Two flat leads cross a robot's wrist joint as clock springs, and this part is the core they wind on. It turns with the wrist, ±125°.

Datum: the inner face of the wrist cover, on the joint axis. The cover has a bore of 42 mm, 19 long, through which the part reaches outward. The coils lie between 22 and 42 mm from the datum; a fixed lid is at 43. The leads are 2.2 thick, one 10 wide and one 6. They come from inside the wrist, pass through the core, and must leave it side by side at coil level. They may not flex round less than about 22 mm, measured to the middle of their thickness.

On the inside, within 50 mm of the axis, a bar will clamp the leads 30 mm from it. The cover has M4 threads there, 16 mm either side of the centre line. The leads slide with every move. 200 a year.

Bend radius wants a large drum and the cover's bore limits it. At 41.6 mm the barrel slips into the bore with 0.2 mm a side, and a lead on it bends at 20.8 + 1.1 = 21.9 mm. The barrel is 42 long, which leaves 1 mm to the lid. Its wall is 2.5, so 36.6 mm stays open for the leads, and its inner mouth is flared where they enter.

A slot through the wall starts 22 mm from the datum and runs out through the end. It is 20 long, for 16 mm of lead side by side, and spans 48° of the circle, so they can turn outward gently. Square edges on its two sides would chafe the leads' insulation as they slide, so both sides are rounded by 1 mm, inside and out; the 2.5 mm wall has room for that.

A 2 mm flange rests on the cover's inner face. It runs on as a tab to 39 mm from the axis, under the clamp bar, with two 4.5 mm holes. The bar's screws thus hold the drum as well and stop it turning.

Barrel, slot and tab come out of one print in PA12, on which the leads slide well. At 200 a year a mould would not pay.

The model, in FreeCAD:

```python
"""Cable drum."""

import FreeCAD as App
import Part
from FreeCAD import Vector

CLEAR = {3: 3.4, 4: 4.5, 5: 5.5, 6: 6.6, 8: 9, 10: 11, 12: 13.5, 16: 17.5}
SIDE_FLOOR = -91
DRUM_D, DRUM_WALL, DRUM_TAB, DRUM_END, DRUM_SLOT = 41.6, 2.5, 2, -111, (140, 188)
SLOT_EDGE = 1                   # radius on the slot's sides, inside and out, over which the leads slide
LEAD_BAR = (9, 42, 6)
LEAD_BAR_X = 30
LEAD_BAR_SCREWS = 32
PEAR_Y = -72
COVER_PILOT = (110, 3)                                      # the wrist cover's pilot, diameter and height; the drum's flange rests on its end

BAR_SCREWS = [(LEAD_BAR_X, s * LEAD_BAR_SCREWS / 2) for s in (-1, 1)]
UP = Vector(0, 0, 1)

r, length, floor = DRUM_D / 2, PEAR_Y + COVER_PILOT[1] - DRUM_END, PEAR_Y + COVER_PILOT[1] - SIDE_FLOOR

flange = Part.makeCylinder(DRUM_D / 2 + 4, DRUM_TAB, Vector(0, 0, -DRUM_TAB))
tab = Part.makeBox(LEAD_BAR_X + LEAD_BAR[0], LEAD_BAR[1], DRUM_TAB, Vector(0, -LEAD_BAR[1] / 2, -DRUM_TAB))
tab = tab.makeFillet(4, [e for e in tab.Edges if abs(e.Length - DRUM_TAB) < 1e-6])
barrel = Part.makeCylinder(r, length)
drum = flange.multiFuse([tab, barrel]).removeSplitter()

# bore, flared at the flange
drum = drum.cut(Part.makeCylinder(r - DRUM_WALL, length + DRUM_TAB, Vector(0, 0, -DRUM_TAB)))
drum = drum.cut(Part.makeCone(r - DRUM_WALL + 1.5, r - DRUM_WALL, DRUM_TAB - 0.5, Vector(0, 0, -DRUM_TAB)))

# slot for the leads, open at the barrel's end
slot = Part.makeCylinder(r + 1, length, Vector(0, 0, floor), UP, DRUM_SLOT[1] - DRUM_SLOT[0])
slot.rotate(Vector(0, 0, 0), UP, DRUM_SLOT[0])
drum = drum.cut(slot).removeSplitter()
slot_edges = [e for e in drum.Edges
              if isinstance(e.Curve, Part.Line) and abs(e.CenterOfMass.z - (floor + length) / 2) < 0.01]
drum = drum.makeFillet(SLOT_EDGE, slot_edges)

# bevels the barrel's end by 1, after the slot is rounded
bevel = Part.makeCylinder(r + 1, 3, Vector(0, 0, length - 2))
bevel = bevel.cut(Part.makeCone(r + 1, r - 2, 3, Vector(0, 0, length - 2)))
drum = drum.cut(bevel)

for x, y in BAR_SCREWS:
    drum = drum.cut(Part.makeCylinder(CLEAR[4] / 2, DRUM_TAB, Vector(x, y, -DRUM_TAB)))

result = drum.removeSplitter()
Part.show(result)
```
